Once a breaker has closed, two equal levers must prop its toggle, so that the cam beside them can turn away. That makes 3,000 levers a year. Lengths count from the cam shaft's axis, along the line to the toggle's knee pin.

Each lever turns on a bronze journal of 36.95 mm, in a space from 9.8 to 15.1 mm off the cam's middle plane. The knee pin lies at 72 mm. Round it, in the same plane, lies a link's end of 12 mm radius and 4.8 mm thickness. Leave 0.5 mm before it, so that the cam carries first.

The toggle presses on the pair with 2.6 kN toward the axis. On tripping, the link slides off to the rear.

On the far side of the axis, an M6 spacer ties the pair at 68 mm, and one lever of the two holds a 4 mm spring post at 50 mm. An 8 mm stop pin lies at 66 mm, 11 mm in front of the line.

Indoors, 10,000 operations.

The toggle's thrust goes straight through the lever, from its toe to its bore, so it needs little section but a hard end. Each toe takes 1,300 N on 4.5 mm of width against a radius of 12 mm, a contact pressure of about 930 MPa. That calls for 16MnCr5, case-hardened to 58 HRC.

The outline is laser-cut from plate. Bore, both faces and the toe's flat end are ground after hardening; as cut, the end would be too rough and too far out of square to bear on its whole width.

The toe ends flat at 59.5 mm: 72 - 12 - 0.5. It reaches about 7.5 mm to the front of the line but only 4.5 mm to the rear, where the link has to slide off. Its corners are rounded by 1 mm.

The eye has 6.5 mm of steel round its 37 mm bore, which presses on the bronze with 1,300 / (37 x 4.5) = 8 MPa.

The tail is 14 mm wide, so its side meets the stop pin. Both levers have the spring post's hole, though one stays empty; being flat, the same piece then fits either side.

The part in build123d (millimetres):

```python
"""Prop latch."""

from functools import cache
from math import acos, atan2, cos, degrees, dist, radians, sin, tan
from build123d import *

def polar(radius, angle, centre=(0, 0)):
    return centre[0] + radius * cos(radians(angle)), centre[1] + radius * sin(radians(angle))


def heading(start, end):
    return degrees(atan2(end[1] - start[1], end[0] - start[0]))


def both(size, middle=0):
    return middle - size, middle + size


def circle_of(diameter, count, start=0, centre=(0, 0)):
    return [polar(diameter / 2, start + 360 * k / count, centre) for k in range(count)]


CENTRE = (0, 0)
CLEAR = {3: 3.4, 4: 4.5, 5: 5.5, 6: 6.6, 8: 9, 10: 11, 12: 13}
POST_D = 4
RING_D = 37
CAM_R = 58
ROLLER_R = 14
PROP_GAP = 0.5
PROP_EYE_R = 25
PROP_TOE = (-1.5, 5.7)
PROP_TAIL = 68
PROP_TAIL_W = 14
PROP_ARM = 50
PROP_W = 4.5
KNEE_EYE_R = 12
THROUGH = 1000


def outline(*corners):
    """A face within corners (u, v) or (u, v, radius)."""
    turns = []
    for before, corner, after in zip(corners[-1:] + corners[:-1], corners, corners[1:] + corners[:1]):
        point = Vector(corner[:2])
        if len(corner) == 2 or not corner[2]:
            turns.append([point])
            continue
        back, on = (Vector(before[:2]) - point).normalized(), (Vector(after[:2]) - point).normalized()
        half = radians(back.get_angle(on)) / 2
        run, rise = corner[2] / tan(half), corner[2] / sin(half) - corner[2]
        turns.append([point + back * run, point + (back + on).normalized() * rise, point + on * run])
    edges = []
    for turn, following in zip(turns, turns[1:] + turns[:1]):
        if len(turn) == 3:
            edges.append(Edge.make_three_point_arc(*turn))
        if (following[0] - turn[-1]).length > 1e-6:
            edges.append(Edge.make_line(turn[-1], following[0]))
    return Face(Wire(edges))


def panel(us, vs, radius=0):
    """A rectangle between two values of u and two of v."""
    return outline((us[0], vs[0], radius), (us[1], vs[0], radius), (us[1], vs[1], radius), (us[0], vs[1], radius))


def disc(diameter, centre=CENTRE):
    return Face(Wire.make_circle(diameter / 2, Plane((*centre, 0))))


def arm(start, start_r, end, end_r):
    """A lever's arm: two round ends and their tangents."""
    way, spread = heading(start, end), degrees(acos((start_r - end_r) / dist(start, end)))
    heel = [polar(start_r, way + angle, start) for angle in (spread, 180, -spread)]
    toe = [polar(end_r, way + angle, end) for angle in (-spread, 0, spread)]
    return Face(Wire([Edge.make_three_point_arc(*heel), Edge.make_line(heel[2], toe[0]), Edge.make_three_point_arc(*toe), Edge.make_line(toe[2], heel[0])]))


def slot(start, end, width):
    return arm(start, width / 2, end, width / 2)


def blended(faces, radius):
    """Faces made one, with a radius in each inside corner."""
    whole = (Sketch() + faces).face()
    around = circle_of(0.4, 24, 1)
    corners = [corner for corner in whole.vertices() if sum(whole.is_inside(Vector(corner) + Vector(step)) for step in around) > 13]
    return whole.fillet_2d(radius, corners)


def pad(faces, start, end, plane=Plane.XY, mode=Mode.ADD):
    """Sketches faces on a main plane and extrudes them between two values of the third coordinate."""
    way = Vector([abs(value) for value in plane.z_dir])
    with BuildSketch(Plane(way * min(start, end), plane.x_dir, plane.z_dir)) as profile:
        for face in faces if isinstance(faces, list) else [faces]:
            add(face)
    extrude(profile.sketch, abs(end - start), dir=way, mode=mode)


def pocket(faces, start=-THROUGH, end=THROUGH, plane=Plane.XY):
    pad(faces, start, end, plane, Mode.SUBTRACT)


def drill(diameter, centres=(CENTRE,), start=-THROUGH, end=THROUGH, plane=Plane.XY):
    pocket(Sketch([disc(diameter, centre) for centre in centres]), start, end, plane)


@cache
def make_prop_latch():
    """Closing leaves some 30 J, with which the cam shaft swings to and fro until it rests at dead centre.

    Whenever the cam's dwell has left the roller, the main link's eye bears on this toe. On tripping, the eye slides off it to the rear.
    """
    reach, (offset, radius), tail = CAM_R + ROLLER_R - KNEE_EYE_R - PROP_GAP, PROP_TOE, (-PROP_TAIL, 0)
    with BuildPart() as latch:
        pad(blended([arm(CENTRE, PROP_EYE_R, (reach, offset), radius), slot(CENTRE, tail, PROP_TAIL_W)], 5), 0, PROP_W)
        pocket(panel((reach, 2 * reach), both(PROP_EYE_R)))
        fillet(latch.edges().filter_by(Axis.Z).group_by(Axis.X)[-1], 1)
        drill(RING_D)
        drill(CLEAR[6], [tail])
        drill(POST_D, [(-PROP_ARM, 0)])
    return latch.part


result = make_prop_latch()
```
